Shielded cables enter our panel side by side over a shelf of galvanised steel, painted black. Each cable's folded-back screen must be pressed onto the shelf by itself, whatever its neighbour's size. One part serves two cables.

Datum: shelf top z 0, with an M3 screw at x 0, y 0; its pan head is 5.6 across. The cables run along y at x ±8.125. They are 6 to 8 across, and 5.5 to 8.3 over the screen, which is folded back around y -24.

The shelf is flat from y -27 on, a lid's rear wall stands at y 10, its top at z 18.5, and the next part is 32.5 away in x. Press each screen with roughly 3 to 15 N, and keep the screw's force off the cables. Indoor use. Plan for 240,000 a year.

A plate screwed down over two cables would crush the thick one and miss the thin one. This part is a saddle that is screwed home on the shelf and spans each cable with a tunnel 8.5 wide and 8.6 high, so the screw never squeezes a jacket. An 8 mm cable shifts 0.13 outward to fit.

From each roof a leaf 6.5 wide reaches 20 forward and dips to 4.8 above the shelf. Screens of 5.5 to 8.3 lift it by 0.7 to 3.5, for an estimated 3 to 14 N. At 14 N the leaf sees 14 x 20 / 0.27 = 1,040 MPa, so it must be hardened: C45 steel, 0.5 thick, at about 44 HRC. The leaf's tip turns up to let the cable in. The shelf's paint insulates, so each screen is earthed through its leaf, the saddle and the screw, into the nut clinched in the shelf.

It is formed soft in a progressive die with gentle radii, then hardened and nickel plated. Within four hours of plating it must be baked at about 200 °C for 16 hours, or hydrogen from the pickling and plating baths can crack the loaded leaf. The middle is open above for the screwdriver.

The model, in FreeCAD:

```python
"""Cable clamp."""

import FreeCAD as App
import Part
from FreeCAD import Vector
from math import copysign, cos, radians, sin, tan

SCREW_HOLE = 3.4
CLAMP_T = 0.5
CLAMP_R = 0.75
SADDLE_X, SADDLE_Y, SADDLE_H, SADDLE_LIP = (4, 13), (-4, 7), 8.6, 5.5
LEAF_W, LEAF_L, LEAF_Z, LEAF_R, LEAF_ANGLE, LEAF_TIP = 6.5, 20, 4.2, 2.5, 40, 3.5


def ahead(point, length, angle):
    """The point that lies so far from another, at this angle."""
    return point[0] + length * cos(radians(angle)), point[1] + length * sin(radians(angle))


ROOF_MID, LEAF_X, LEAF_CROWN = SADDLE_H + CLAMP_T / 2, sum(SADDLE_X) / 2, (SADDLE_Y[0] - LEAF_L, LEAF_Z)
SADDLE_LINE = [(0, CLAMP_T / 2), (SADDLE_X[0], CLAMP_T / 2), (SADDLE_X[0], ROOF_MID), (SADDLE_X[1], ROOF_MID), (SADDLE_X[1], ROOF_MID - SADDLE_LIP)]
LEAF_LINE = [ahead(LEAF_CROWN, -LEAF_TIP, -LEAF_ANGLE), LEAF_CROWN,
             (LEAF_CROWN[0] + (ROOF_MID - LEAF_Z) / tan(radians(LEAF_ANGLE)), ROOF_MID), (0, ROOF_MID)]


def beside(line, offset, r):
    """Points of one face of a bent sheet: its two ends, and start, middle and end of each bend between."""
    points = [Vector(*p) for p in line]
    steps = [(b - a).normalize() for a, b in zip(points, points[1:])]
    normals = [Vector(-s.y, s.x, 0) for s in steps]
    path = [points[0] + normals[0] * offset]
    for p, u, v, m, n in zip(points[1:], steps, steps[1:], normals, normals[1:]):
        turn = copysign(1, m.dot(v))  # 1 to the left, -1 to the right
        centre = p - u * (r * tan(u.getAngle(v) / 2)) + m * (turn * r)
        arm = turn * r - offset
        path += [centre - m * arm, centre - (m + n).normalize() * arm, centre - n * arm]
    return path + [points[-1] + normals[-1] * offset]


def bent(line, t, r):
    """Section of sheet t thick along a mid-line, bent to the inner radius r."""
    left, right = (beside(line, side, r + t / 2) for side in (t / 2, -t / 2))
    edges, last = [], right[0]
    for path in (left, right[::-1]):
        edges.append(Part.LineSegment(last, path[0]).toShape())
        last = path[0]
        for i in range(1, len(path) - 1, 3):
            start, middle, end = path[i:i + 3]
            edges += [Part.LineSegment(last, start).toShape(), Part.Arc(start, middle, end).toShape()]
            last = end
        edges.append(Part.LineSegment(last, path[-1]).toShape())
        last = path[-1]
    return Part.Face(Part.Wire(edges))


def mirrored(half):
    """A whole outline from its right half."""
    return half + [(-x, y) for x, y in reversed(half) if x]


section = bent(mirrored(SADDLE_LINE[:0:-1]), CLAMP_T, CLAMP_R)
section.Placement = App.Placement(Vector(0, SADDLE_Y[0], 0), App.Rotation(Vector(1, 0, 0), 90))
saddle = section.extrude(Vector(0, SADDLE_Y[1] - SADDLE_Y[0], 0))

section = bent(LEAF_LINE, CLAMP_T, LEAF_R)
# x to y, y to z
section.Placement = App.Placement(Vector(LEAF_X - LEAF_W / 2, 0, 0), App.Rotation(Vector(1, 1, 1), 120))
leaf = section.extrude(Vector(LEAF_W, 0, 0))

screw_hole = Part.makeCylinder(SCREW_HOLE / 2, 2 * SADDLE_H, Vector(0, 0, -SADDLE_H))

result = saddle.fuse(leaf).fuse(leaf.mirror(Vector(0, 0, 0), Vector(1, 0, 0))).cut(screw_hole).removeSplitter()
Part.show(result)
```
